- Keeps three 400 V motor leads, each 2 mm across and side by side, off the metal edge where they pass through a motor's aluminium wall.
- The hole is a slot with round ends, 11 x 7.5 mm. Its wall is flat outside and curved inside: 4.0 mm thick at the middle, 4.25 mm at the slot's ends.
- Behind the wall, the stator's iron begins 0.5 mm beyond one long side of the slot, and the rim of the motor's rear bracket 0.5 mm beyond the other.
- An earth terminal, 8 mm across, lies on the outer face with its centre 11 mm from the slot's centre, along the slot's length.
- It goes in from outside before the leads are drawn through, and must stay put while they are pulled.
- Air at up to 100 °C, some oil; vibration from the motor.
- 20,000 a year.

A soft part that snaps into the wall needs no other fixing, so this is a moulding in NBR.

The body is 11.2 x 7.7 mm, 0.2 mm over the slot, so it sits tight. Outside, a flange 1 mm thick and 13 x 9.5 mm stops it. The flange ends 6.5 mm from the centre and the earth terminal begins at 7, so they do not touch.

Behind the wall a bead stands 0.3 mm proud of the slot all round, which leaves 0.2 mm to the stator and to the bracket's rim. It starts 4.3 mm from the outer face, just past the thickest part of the wall. It is low enough to be pushed through the slot, and to strip out of the mould without side slides.

The 9 x 5.5 mm opening passes three leads abreast, 6 mm in all, and leaves about 1 mm of rubber between them and the metal.

The part in CadQuery (millimetres):

```python
"""Lead grommet. z = 0 is the wall's outer face, and +z points out of the motor; the bead springs out behind the wall."""

import cadquery as cq

LEAD_SLOT = (11, 7.5)
GROMMET_WALL, GROMMET_GRIP, GROMMET_BEAD, GROMMET_TIGHT = 1, 4.3, 0.3, 0.2

grommet = cq.Workplane("XY")
for wider, start, end in ((2 * GROMMET_WALL, 0, GROMMET_WALL), (GROMMET_TIGHT, -GROMMET_GRIP, 0), (2 * GROMMET_BEAD, -GROMMET_GRIP - GROMMET_WALL, -GROMMET_GRIP)):
    grommet = grommet.union(
        cq.Workplane("XY", origin=(0, 0, start))
        .slot2D(LEAD_SLOT[0] + wider, LEAD_SLOT[1] + wider)
        .extrude(end - start)
    )

result = grommet.cut(
    cq.Workplane("XY")
    .slot2D(LEAD_SLOT[0] - 2 * GROMMET_WALL, LEAD_SLOT[1] - 2 * GROMMET_WALL)
    .extrude(2 * GROMMET_GRIP, both=True)
)
```
